Each of a brace's two thigh straps ends in a loop-tape tab, 26 wide, that needs something to grip on the cuff's outer half. 40 a year.

Take the cuff's middle as datum, with the seams on its middle plane. Front and rear are arcs of 62 radius, centred 38 either side; a crown of 122 radius, 75.5 high, joins them. An electronics box sits outside in a seat 84 wide, centred 6 in front. The seat's floor is at height 77, the box's underside at 79. Slots 27 wide and 2.3 high pass through the seat's sides.

At the rear, the strap occupies everything up to 30 degrees above the seam. At the front, the tab comes down from at least 32 degrees above the seam, and the strap's end lies 12 degrees below it. The pull is up to 57 N, with each seam up to 8 mm open.

Hook tape does this without hardware. It is laser-cut to 25 x 258 mm from tape 1.5 thick, which passes the 27 x 2.3 slots and lies in the 2 mm under the box.

A short patch at the front would be enough to grip, but only its own glue would hold it. I run the strip from 32 degrees above the rear seam, over the cuff, through the seat and down the front. It is bonded to the outer half only, so the cuff still opens.

Its front end goes 8 degrees past the seam, to lengthen the grip. The shorter lap is then 40 degrees at 63.5 radius, or 44 mm. With both seams 8 open, 28 mm remain: 28 x 25 = 700 mm², about 70 N at 0.1 N/mm², against 57.

The model, in build123d:

```python
"""Thigh hook strip. The origin lies on the middle plane, 6 in front of the cuff's middle; y points to the rear and z to the box."""

import math
from build123d import *

THIGH_Y = 6  # the cuff's middle lies so far behind the origin, and the seat's middle at y = 0
THIGH_A, THIGH_B, THIGH_END_R = 100, 75.5, 62
THIGH_END_Y = THIGH_A - THIGH_END_R
CROWN_R = (THIGH_END_Y**2 + THIGH_B**2 - THIGH_END_R**2) / (2 * (THIGH_B - THIGH_END_R))
SEAT_W = 84
SEAT_FLOOR = 77
SEAT_CORNER = 3
TAPE_T, STRAP_GAP = 1.5, 2
STRAP_ROOT = 30
THIGH_STRAP_END = 10
THIGH_STRAP_W = 25


def belt(circles, start, end):
    """The arcs (centre, radius, from, to) of a band that is drawn anticlockwise round the circles."""
    angles = [start]
    for (a, r), (b, s) in zip(circles, circles[1:]):
        turn = math.degrees(math.atan2(b[1] - a[1], b[0] - a[0]) - math.acos((r - s) / math.dist(a, b)))
        angles.append(angles[-1] + (turn - angles[-1]) % 360)
    angles.append(angles[-1] + (end - angles[-1]) % 360)
    return [(c, r, a, b) for (c, r), a, b in zip(circles, angles, angles[1:])]


FRONT_END, REAR_END = (THIGH_Y - THIGH_END_Y, 0), (THIGH_Y + THIGH_END_Y, 0)
TAPE_R = math.floor(CROWN_R)  # the tape runs straight for a moment between two arcs
SEAT_CORNERS = [((s * (SEAT_W / 2 - SEAT_CORNER), SEAT_FLOOR - SEAT_CORNER), SEAT_CORNER) for s in (1, -1)]
THIGH_HOOK_ARCS = belt([(REAR_END, THIGH_END_R), ((THIGH_Y, THIGH_B - TAPE_R), TAPE_R), *SEAT_CORNERS, (FRONT_END, THIGH_END_R)], STRAP_ROOT + STRAP_GAP, 180 + THIGH_STRAP_END - STRAP_GAP)
arcs = THIGH_HOOK_ARCS
thickness = TAPE_T
width = THIGH_STRAP_W

with BuildPart() as tape:
    with BuildSketch(Plane.YZ):
        with BuildLine():
            sides = [[CenterArc(c, r + out, a, b - a) for c, r, a, b in arcs] for out in (0, thickness)]
            for side in sides:
                for first, second in zip(side, side[1:]):
                    Line(first @ 1, second @ 0)
            Line(sides[0][0] @ 0, sides[1][0] @ 0)
            Line(sides[0][-1] @ 1, sides[1][-1] @ 1)
        make_face()
    extrude(amount=width / 2, both=True)

result = tape.part
```
